This piston drives an air cylinder of 40 mm bore at up to 1.0 MPa, and must give a stroke of 80 mm, +1/−0, between two stop faces 113 mm apart that it meets outside 29 mm diameter. It fits a rod journal of 11.97 mm, clamped endways between two 20 mm brass cushion spears, and carries a two-way seal 40 x 31 x 3.2, a split guide ring 40 x 37 x 9.8, a split ring magnet 37.5 x 31 x 4.9 that trips switches outside the barrel, and an 11.5 x 1.5 O-ring against leakage along the rod. The rod's own bush is in the front cover; output is 5,000 a year.

The stroke fixes the length: 113 − 32.7 = 80.3 mm, inside the tolerance. The magnet needs a non-magnetic carrier and the moving mass should be low, so the piston is turned from 6061-T6. Rim, grooves and bore are cut in one chucking, which keeps them concentric.

The body is 39.2 mm across, 0.4 mm clear of the barrel all round, and only the guide ring and seal touch it. The guide ring's groove starts 4 mm from the rear face, as far from the rod's bush as it usefully can, so the two supports resist tilting on a longer base. The magnet follows at 17 mm and the seal at 25.5 mm. The lands between grooves are 3 and 3.5 mm wide.

The O-ring sits in a recess 14.3 mm across and 2 mm deep in the front face, closed by the front spear. Round the journal its gap is 1.17 mm, which squeezes the 1.5 mm cord by 22%.

The model, in build123d:

```python
"""Piston."""

from build123d import *

BORE = 40
STROKE = 80
TRAVEL = STROKE + 0.3  # the stroke is held to +1/-0
BODY_L = 105 + STROKE
LEAD = 0.5  # lead-in of seats and shafts
EDGE = 0.3  # small chamfers
COVER_L = 27
SPIGOT_L = 9
BARREL_L = BODY_L - 2 * COVER_L
PISTON_L = BARREL_L - 2 * SPIGOT_L - TRAVEL
PISTON_D, PISTON_BORE = 39.2, 12
WEAR_AT, WEAR_GROOVE_W, WEAR_ROOT_D = 4, 10, 37
MAGNET_AT = 17
MAGNET_GROOVE_W = 5
MAGNET_ID = 31
SEAL_AT, SEAL_GROOVE_W, SEAL_ROOT_D = 25.5, 3.6, 31
INNER_RECESS_D = 14.3
INNER_RECESS_L = 2


def half_section(*points):
    """Half of a round piece's section, from (diameter, z) corners."""
    with BuildSketch(Plane.XZ) as section:
        with BuildLine():
            Polyline([(d / 2, z) for d, z in points], close=True)
        make_face()
    return section.sketch


def disc(d, start, end, mode=Mode.ADD):
    """A round step on the z axis of the piece in hand."""
    revolve(half_section((0, start), (d, start), (d, end), (0, end)), Axis.Z, mode=mode)


def bore(d, start, end):
    disc(d, start, end, Mode.SUBTRACT)


def groove(root_d, outer_d, start, width):
    revolve(half_section((root_d, start), (outer_d, start), (outer_d, start + width), (root_d, start + width)), Axis.Z, mode=Mode.SUBTRACT)


def rims(builder, d, *levels, axis=Axis.Z):
    """The round edges of diameter d at these levels along an axis."""
    return [edge for edge in builder.edges().filter_by(GeomType.CIRCLE)
            if abs(2 * edge.radius - d) < 1e-3 and any(abs(edge.arc_center.dot(axis.direction) - level) < 1e-3 for level in levels)]


with BuildPart() as piston:
    disc(PISTON_D, 0, PISTON_L)
    chamfer(rims(piston, PISTON_D, 0, PISTON_L), LEAD)
    groove(WEAR_ROOT_D, BORE, WEAR_AT, WEAR_GROOVE_W)
    groove(MAGNET_ID, BORE, MAGNET_AT, MAGNET_GROOVE_W)
    groove(SEAL_ROOT_D, BORE, SEAL_AT, SEAL_GROOVE_W)
    bore(PISTON_BORE, 0, PISTON_L)
    bore(INNER_RECESS_D, PISTON_L - INNER_RECESS_L, PISTON_L)
    chamfer(rims(piston, PISTON_BORE, 0) + rims(piston, INNER_RECESS_D, PISTON_L), EDGE)

result = piston.part
```
